A turret in a bench hardness tester is located by a roller on a leaf spring, and this part holds the spring's foot still. Take the roller's centre as the datum, with x pointing away from the turret: the foot, 10 mm high and 0.6 thick, lies on a plane 44 mm to the side, reaches to x = 17, and has holes for M2.5 screws at x = 7 and 13, level with the datum. A steel deck passes 10.7 mm above, with M3 threads at x = 1.5 and 18.5, 48.5 mm to the side; a casting's floor allows nothing lower than 7 mm below the datum, the roller pushes back along x with 4.5 N, and 400 posts are needed a year.

The load is small: 4.5 N x 48.5 mm is about 220 N mm, or 13 N on each of two screws 17 mm apart. Aluminium 6061 flat bar, milled to a plain block of 26 x 9 x 15.7 mm, is enough.

It hangs from the deck and ends 5 mm below the datum, so the spring's full 10 mm height is backed and 2 mm remain above the casting's floor. The M3 screws come from below, and their heads are countersunk to keep that gap. The 6.7 mm countersinks set the 9 mm thickness, leaving 1.1 mm of metal on either side.

Both M2.5 threads lie between the M3 holes and go right through the block. That gives them plenty of length in soft metal, and no blind holes to tap.

The part in FreeCAD (millimetres):

```python
"""Detent post."""

import FreeCAD as App
import Part
from FreeCAD import Vector
from math import cos, radians, tan

Y = Vector(0, 1, 0)
Z = Vector(0, 0, 1)
CLEAR = {2: 2.4, 2.5: 2.9, 3: 3.4, 4: 4.5, 5: 5.5, 6: 6.6}
SINK_D = 6.72  # ISO 10642 M3


def grid(xs, ys, z=0):
    return [Vector(x, y, z) for x in xs for y in ys]


LEDGE_Z = 411
TURRET_X = 28
TURRET_Z = 379
TURRET_T = 16
DISC_TOP_Z = TURRET_Z + TURRET_T
DISC_RIM = 3
INDEX_Z = DISC_TOP_Z + DISC_RIM
NOTCH_R = 53
NOTCH_FLANK = 30
ROLLER = (3, 10, 4)
ROLLER_R = ROLLER[1] / 2
DETENT = Vector(TURRET_X + NOTCH_R + ROLLER_R / cos(radians(NOTCH_FLANK)), 0, INDEX_Z + 0.3 + ROLLER[2] / 2)  # the middle of the index roller
DETENT_T = 0.6
DETENT_W = 10
DETENT_L = 44
DETENT_FOOT_SCREWS = grid((7, 13), [DETENT_T - DETENT_L])
DETENT_POST, DETENT_POST_SCREWS = ((-3, 23), (-DETENT_L - 9, -DETENT_L)), grid((1.5, 18.5), [-DETENT_L - 4.5], -DETENT_W / 2)


def slab(xs, ys, zs):
    """A block between the given limits."""
    return Part.makeBox(xs[1] - xs[0], ys[1] - ys[0], zs[1] - zs[0], Vector(xs[0], ys[0], zs[0]))


def holes(places, along, d, depth):
    return [Part.makeCylinder(d / 2, depth, p, along) for p in places]


def sinks(places, along, d, angle=90):
    return [Part.makeCone(d / 2, 0, d / 2 / tan(radians(angle / 2)), p, along) for p in places]


top = LEDGE_Z - DETENT.z
post = slab(*DETENT_POST, (-DETENT_W / 2, top))
for tool in (
    holes(DETENT_POST_SCREWS, Z, CLEAR[3], top + DETENT_W / 2)
    + sinks(DETENT_POST_SCREWS, Z, SINK_D)
    + holes(DETENT_FOOT_SCREWS, -Y, 2.5, 10)
):
    post = post.cut(tool)

result = post
Part.show(result)
```
